An arm's moving stage is lifted by an air cylinder beside it. Design the plate that closes the stage's lower end and takes the piston rod.

Datum on the end face, u and v: the stage fills u −20 to 40, v ±10, with M5 threads at (0, 0) and (35, 0). A belt-tightening M4 screw enters from below at (44, 0). The rod's joint has an M10 stud at (43, 67) and is 24 mm across. A sheet cover bears on the plate's edges at u 82, with M4 screws at v −36 and −8, and at v −49.5, with one at u 50.

The next stage slides past, filling u ±20 below v −34. A fixed hanger stands 5 mm above the end face, so nothing may rise beyond it. The cylinder pulls with 339 N and pushes with 394 N. 600 a year.

The rod stands 67 mm off the stage's axis, so bending rules. I put a tongue 32 mm wide out to it. At its root, 53 mm from the rod, 394 N gives 20.9 N m, and 12.7 mm of 6061 sees 24 MPa. When the cylinder pushes, the plate prises over the stage's inner edge: 394 x 77 / 10 = 3.0 kN, most of it on the M5 nearer the rod.

The same thickness takes the cover's M4 threads in its edges, 8 mm deep, so no brackets are needed. The outline is an L that steps back at u 33, 13 mm clear of the sliding stage, and reaches out to carry both faces of the cover. Rounded inner corners ease the tongue into the plate.

All of it is a flat shape, so it is laser-cut, then drilled and tapped in a jig and anodised black.

CAD program (build123d, mm):

```python
"""Lower stage end. Closes the moving stage, carries the cover and takes the piston rod.

The brief's u is x, and its v is y - 44; the stage's end face lies on the plate's top, at z = 6.35.
"""

from collections import namedtuple
from build123d import *

THIN = 1.52
PLATE_8 = 7.94
PLATE_13 = 12.7
PITCH = {3: 0.5, 4: 0.7, 5: 0.8, 6: 1, 8: 1.25, 10: 1.5}  # ISO coarse threads
CLEAR = {3: 3.4, 4: 4.5, 5: 5.5, 6: 6.6, 8: 9, 10: 11}
WEST = (-1, 0, 0)
BACK = (0, 1, 0)
DOWN = (0, 0, -1)
Rail = namedtuple("Rail", "w h waist screw head sink top gap block_w block_l steel_l along across tap_deep")
RAIL_15 = Rail(15, 12.5, 11, 4, 7.5, 5.3, 24, 4.5, 34, 57, 40, 26, 26, 6)  # low series
STAGE_T = 20
STAGE_A = (-20, 40)
STAGE_END_SCREWS = (0, 35)
STAGE_B = STAGE_T + RAIL_15.top
LIFT_A = 43
LIFT_B = 111
DRAW_SCREW_A = STAGE_A[1] + PLATE_8 / 2
COVER_A, COVER_B, COVER_FLANGE = 82, (-7, 50), 33
COVER_SCREWS, COVER_FLANGE_SCREW = (8, 36), 50
END_LAP = 6.5  # of the plate beyond the stage, toward the sliding stage, which passes 17.5 away


def toward(point, way):
    return Location(Plane(point, z_dir=way))


def rounds(points, way, d, length, mode=Mode.ADD):
    with Locations(*(toward(p, way) for p in points)):
        Cylinder(d / 2, length, align=(Align.CENTER, Align.CENTER, Align.MIN), mode=mode)


def drilled(points, way, d, depth):
    rounds(points, way, d, depth, Mode.SUBTRACT)


def tapped(points, way, d, depth, pitch=None):
    """A blind thread, and its core hole three pitches deeper."""
    pitch = pitch or PITCH[d]
    drilled(points, way, d, depth)
    drilled(points, way, round(d - pitch + 0.01, 1), depth + 3 * pitch)


def outline(plane, corners):
    """A closed shape through (u, v) corners; a third number rounds that corner."""
    with BuildSketch(plane) as shape:
        with BuildLine():
            Polyline(*(c[:2] for c in corners), close=True)
        make_face()
        for c in corners:
            if len(c) > 2:
                fillet(shape.vertices().sort_by_distance((c[0], c[1], 0))[0], c[2])
    return shape.sketch


lower = True

b0, b1, front = STAGE_B - STAGE_T / 2 - END_LAP, STAGE_B + STAGE_T / 2 + 4, COVER_B[0] + THIN
tongue = [(LIFT_A + 16, b1, 6), (LIFT_A + 16, LIFT_B + 15, 12), (LIFT_A - 16, LIFT_B + 15, 12), (LIFT_A - 16, b1, 6)] if lower else []
shape = [(STAGE_A[0] - 5, b0, 3), (COVER_FLANGE, b0, 6), (COVER_FLANGE, front, 2), (COVER_A, front, 3), (COVER_A, b1, 3), *tongue, (STAGE_A[0] - 5, b1, 3)]
with BuildPart() as plate:
    extrude(outline(Plane.XY, shape), amount=PLATE_13 / 2, both=True)
    drilled([(a, STAGE_B, PLATE_13 / 2) for a in STAGE_END_SCREWS], DOWN, CLEAR[5], PLATE_13)
    drilled([(DRAW_SCREW_A, STAGE_B, PLATE_13 / 2)], DOWN, CLEAR[4], PLATE_13)
    if lower:
        drilled([(LIFT_A, LIFT_B, PLATE_13 / 2)], DOWN, CLEAR[10], PLATE_13)
    tapped([(COVER_A, b, 0) for b in COVER_SCREWS], WEST, 4, 8)
    tapped([(COVER_FLANGE_SCREW, front, 0)], BACK, 4, 8)

result = plate.part
```
